- A sloping track sticks out of a machine and hangs in yokes. Of the outermost two, only the inner one is fixed to the machine. This part links their tops, so that the outer one cannot tip along the track.
- Datum: centre of the outer yoke's flat top. The inner yoke's centre is 125 mm up or down the track from it, on the same plane.
- Each top is 20 mm long along the track. The yoke is 54 mm wide, but 4.5 mm radii at its upper corners leave 45 mm of that flat.
- Under each centre is a 5.5 mm hole through 10 mm of yoke, then an M5 thread in a 5 mm steel strip. Soft plastic lies below the strip.
- Worst load: a hand pushing the track's end lengthwise with 100 N.
- 2 a year, in oily air, within reach of passers-by.

A flat strap with a hole at each end does the job, since the load runs along it. I make it 145 mm long, so that it ends flush with the yokes' outer faces, and 20 mm wide. At a hole, 100 N acts on (20 − 5.5) × 6 = 87 mm², which is 1.1 MPa.

The thickness comes from the screw. With 6 mm of strap and 10 mm of yoke, an M5 × 20 reaches 4 mm into the 5 mm strip. It holds there and stops short of the plastic. The same screw therefore clamps strap, yoke and strip together.

The strap is cut from 6061 plate by laser, with 5.5 mm holes 125 mm apart. The corners have a 2 mm radius. Tumbling dulls the edges for passing hands, and powder coating covers it against the oil.

The part in build123d (millimetres):

```python
"""Yoke tie. It lies on the yokes' tops at z = 0; x runs along the track toward the machine, with the outer yoke's centre at x = -375 and the inner one's at x = -250."""

from build123d import *

CLEAR = {3: 3.4, 4: 4.5, 5: 5.5, 6: 6.6, 8: 9, 12: 13.5}
LOW = (Align.CENTER, Align.CENTER, Align.MIN)
CUT = Mode.SUBTRACT
INFEED_YOKES = (-375, -250, -150)
YOKE_TIE_T = 6
YOKE_T = 20


def disc(d, z0, z1, points=((0, 0),), mode=Mode.ADD, face=Location()):
    with Locations(*[face * Pos(p[0], p[1], z0) for p in points]):
        Cylinder(d / 2, z1 - z0, align=LOW, mode=mode)


def drill(face, points, d, depth):
    """Holes into a face, which is a place or a height."""
    disc(d, -depth, 0, points, CUT, face if isinstance(face, Location) else Pos(0, 0, face))


def flat(x0, x1, y0, y1, thick, *holes, corner=2):
    """A rectangular plate on z = 0; each set of holes is a diameter and its points."""
    with BuildPart() as plate:
        with BuildSketch():
            with Locations(((x0 + x1) / 2, (y0 + y1) / 2)):
                RectangleRounded(x1 - x0, y1 - y0, corner) if corner else Rectangle(x1 - x0, y1 - y0)
        extrude(amount=thick)
        for d, points in holes:
            drill(thick, points, d, thick)
    return plate.part


result = flat(INFEED_YOKES[0] - YOKE_T / 2, INFEED_YOKES[1] + YOKE_T / 2, -10, 10, YOKE_TIE_T, (CLEAR[5], [(s, 0) for s in INFEED_YOKES[:2]]))
```
